A spraying drone stands on two ground tubes. This part carries the body above them, one at the front and one at the rear. Datum: ground level, on the centreline.

- Ground tubes: axes 273 mm either side, 16 mm up. Their fittings have 16.1 mm sockets leaning 12 degrees inward, bottoming 10.5 mm from the axis, with a 3.4 mm cross hole at 28, which runs from side to side, square to the leg and in the plane of both legs.
- Side braces attach 120 mm up the slope from the same axis, by 16.1 mm fittings with a 3.4 mm cross hole that runs the same way.
- Body clamps: for 15.9 mm round stock, 14 mm wide, centred 95 mm either side, 470 mm up.
- A tank 320 mm wide fills the space between 305 and 425 mm up.
- Hard landings put 200 N upward on each foot.
- Stubble, mud and pesticide.
- 400 a year.

Bending peaks at the body clamps, so I want no joint there: both legs and the crossbar are one bent tube. The sockets suit 5/8 inch tube, 15.875 mm, in 6061-T6 with a 1.2 mm wall.

From the foot to the clamp's outer face is 273 − 102 = 171 mm. At 200 N that makes 34 N m, and 34,200 / 189 = 181 MPa, against a yield near 276.

The two bends have a centreline radius of 90 mm, over five diameters, so the tube can be bent cold without collapsing. They begin 104 mm from the centre, which leaves the clamps on straight tube, and pass about 20 mm outside the tank's shoulder if its edge is well rounded.

Each leg has 3.4 mm cross holes at 28 and 120 mm from the ground tube's axis, drilled in a jig after bending so that both sides match the fittings.

CAD program (OpenSCAD, mm):

```openscad
// Leg hoop.

$fn = 96;

M3_CLEAR = 3.4;
BODY_Z = 507;
BODY_GAP = 44;
PLATE_T = 3;
FLOOR_Z = BODY_Z - BODY_GAP / 2;
BELLY_Z = FLOOR_Z - PLATE_T;
TUBE_D = 15.875;
TUBE_WALL = 1.2;
SKID_X = 273;
SKID_Z = 16;
HOOP_R = 90;
LEAN = 12;
BRACE_UP = 120;
SADDLE_H = 12;
HOOP_Z = BELLY_Z - SADDLE_H;
TEE_SEAT = 10.5;
TEE_BOLT = 28;

FOOT = [SKID_X, 0, SKID_Z];
LEG_HOLES = [TEE_BOLT, BRACE_UP];

BEND = 90 - LEAN;
SETBACK = HOOP_R * tan(BEND / 2);  // from the sharp corner to where the bend starts
LEG_END = (HOOP_Z - SKID_Z) / cos(LEAN) - SETBACK;
BEND_X = SKID_X - (HOOP_Z - SKID_Z) * tan(LEAN) - SETBACK;

eps = 0.01;

// Origin at the foot, z up the leg, x outwards
module leg_frame() {
    translate(FOOT) rotate([0, -LEAN, 0]) children();
}

// Solid rod along the hoop, its feet lengthened by extra
module hoop_rod(d, extra = 0) {
    translate([0, 0, HOOP_Z])
        rotate([0, 90, 0])
            cylinder(d = d, h = 2 * (BEND_X + eps), center = true);

    for (side = [0, 180]) rotate([0, 0, side]) {
        leg_frame()
            translate([0, 0, TEE_SEAT - extra])
                cylinder(d = d, h = LEG_END - TEE_SEAT + extra + eps);

        translate([BEND_X, 0, HOOP_Z - HOOP_R])
            rotate([90, 0, 0])
                rotate([0, 0, LEAN])
                    rotate_extrude(angle = BEND, $fn = 240)
                        translate([HOOP_R, 0])
                            circle(d = d, $fn = 96);
    }
}

difference() {
    hoop_rod(TUBE_D);
    hoop_rod(TUBE_D - 2 * TUBE_WALL, extra = 1);

    for (side = [0, 180], up = LEG_HOLES)
        rotate([0, 0, side])
            leg_frame()
                translate([0, 0, up])
                    rotate([0, 90, 0])
                        cylinder(d = M3_CLEAR, h = 2 * TUBE_D, center = true);
}
```
